For transport, the two blades of each propeller on a small aircraft are folded back along the arm. They must not swing or rattle in the van.

- The arm is a 25 mm tube, bare for 134 mm between its hinge fitting and the blade tips.
- About 90 mm from their tips, the two folded blades together are 62 mm wide, centred over the tube, and lie 45 to 52 mm from its axis.
- The tips themselves turn up to 61 mm, but a finger can press them down.
- The part is put on by hand after each flight and taken off before the next, and must not scratch the blades.
- It must stay on when the arm hangs down.
- 720 a year, with losses in the field to be expected.

It will be lost now and then, and touches finished blades, so I make it from 12 mm foam sheet, laser-cut in one pass.

A 24 mm hole grips the 25 mm tube by 1 mm, enough to hold the light part on a hanging arm. Its mouth is 16.7 mm wide: the foam spreads over the tube and closes behind it.

The blades go through a closed slot, 64 x 12 mm, centred 47 mm from the tube's axis. A closed slot stops them in every direction. It also sets how the holder goes on: clip it to the bare tube, press the tips down, and slide it outwards over them.

Beside the slot 8 mm of foam remains, thinning to 6.8 mm where the flank slants in towards the tube, and 9 mm beyond it. The outline widens from a 19 mm nose radius to 80 mm at the slot. A second opening, 34 x 9 mm, lies between tube and blades.

The part in build123d (millimetres):

```python
"""Blade holder. Pushed over the tube and both folded blades for transport; its origin lies on the tube."""

from build123d import *

TUBE_D = 25
HOLDER_W = 80
HOLDER_L = 62
HOLDER_T = 12
HOLDER_NOSE = 19
HOLDER_SLOT = (64, 12)
HOLDER_SLOT_X = 47
HOLDER_WINDOW, HOLDER_WINDOW_X = (34, 9), 28


def span(x0, x1, y0, y1, corner=0, mode=Mode.ADD):
    """A rectangle between limits, in the sketch that is being built."""
    with Locations(((x0 + x1) / 2, (y0 + y1) / 2)):
        if corner:
            RectangleRounded(abs(x1 - x0), abs(y1 - y0), corner, mode=mode)
        else:
            Rectangle(abs(x1 - x0), abs(y1 - y0), mode=mode)


with BuildPart() as holder:
    with BuildSketch() as outline:
        Polygon((0, -HOLDER_NOSE), (HOLDER_SLOT_X, -HOLDER_W / 2), (HOLDER_L, -HOLDER_W / 2), (HOLDER_L, HOLDER_W / 2), (HOLDER_SLOT_X, HOLDER_W / 2), (0, HOLDER_NOSE), align=None)
        Circle(HOLDER_NOSE)
        Circle(TUBE_D / 2 - 0.5, mode=Mode.SUBTRACT)
        span(-TUBE_D, 0, -TUBE_D / 3, TUBE_D / 3, mode=Mode.SUBTRACT)
        for x, size in ((HOLDER_SLOT_X, HOLDER_SLOT), (HOLDER_WINDOW_X, HOLDER_WINDOW)):
            with Locations((x, 0)):
                SlotOverall(*size, rotation=90, mode=Mode.SUBTRACT)
    extrude(amount=HOLDER_T)

result = holder.part
```
